The transformer of a DC supply has two flat copper turns, one above the other, round the middle leg of a ferrite core. One barrier goes between the turns, and a second on the upper turn below the earthed core.

- The leg wears an insulating tube, 32 x 116 mm outside with 2.5 mm corners.
- Each turn is 34 x 118 mm inside and 70 x 154 outside, with outer corners of radius 18.
- The core's outer legs stand 72 mm apart, along the long sides.
- Copper spacers outside the ring hold the turns 2 mm apart and take all bolt loads.
- Between the turns there are up to 311 V at 60 kHz.
- Copper and core run hot, and cooling air passes over the upper barrier.
- Two in each supply, 80 a year.

The barrier is a flat ring, laser-cut from 2 mm aramid board. Aramid stands the heat of the copper and, being no conductor, takes no eddy currents at 60 kHz. The thickness fills the gap that the spacers set, and 311 V across 2 mm is only 156 V/mm.

The hole is 32.4 x 116.4 mm, so the ring drops over the tube with 0.2 mm a side. Outside it measures 71 x 155. That is 0.5 mm beyond the straight edges of the turns, and it leaves 0.5 mm to each outer leg of the core. A ring wider by more than 1 mm would no longer go in.

The outer corners have a radius of 22 mm, so there the copper stands out by about 1 mm. Between the turns the 2 mm of air at those edges still insulates.

The part in OpenSCAD (millimetres):

```openscad
// Winding barrier.

$fn = 96;

CORE_COUNT = 4;
CORE_LEG = 28;
CORE_LENGTH = CORE_COUNT * CORE_LEG;
BARRIER_T = 2;
TURN_W = 18;
FORMER = [CORE_LEG + 4, CORE_LENGTH + 4, 2.5];  // outside of the winding tube, with its corner radius
inner = 0.2;
outer = TURN_W + 1.5;
height = BARRIER_T;
eps = 0.01;

module rounded_rectangle(size, r) {
    offset(r = r)
        square([size.x - 2 * r, size.y - 2 * r], center = true);
}

module former(gap) {
    rounded_rectangle([FORMER.x + 2 * gap, FORMER.y + 2 * gap], FORMER.z + gap);
}

difference() {
    linear_extrude(height = height)
        former(outer);
    translate([0, 0, -eps])
        linear_extrude(height = height + 2 * eps)
            former(inner);
}
```
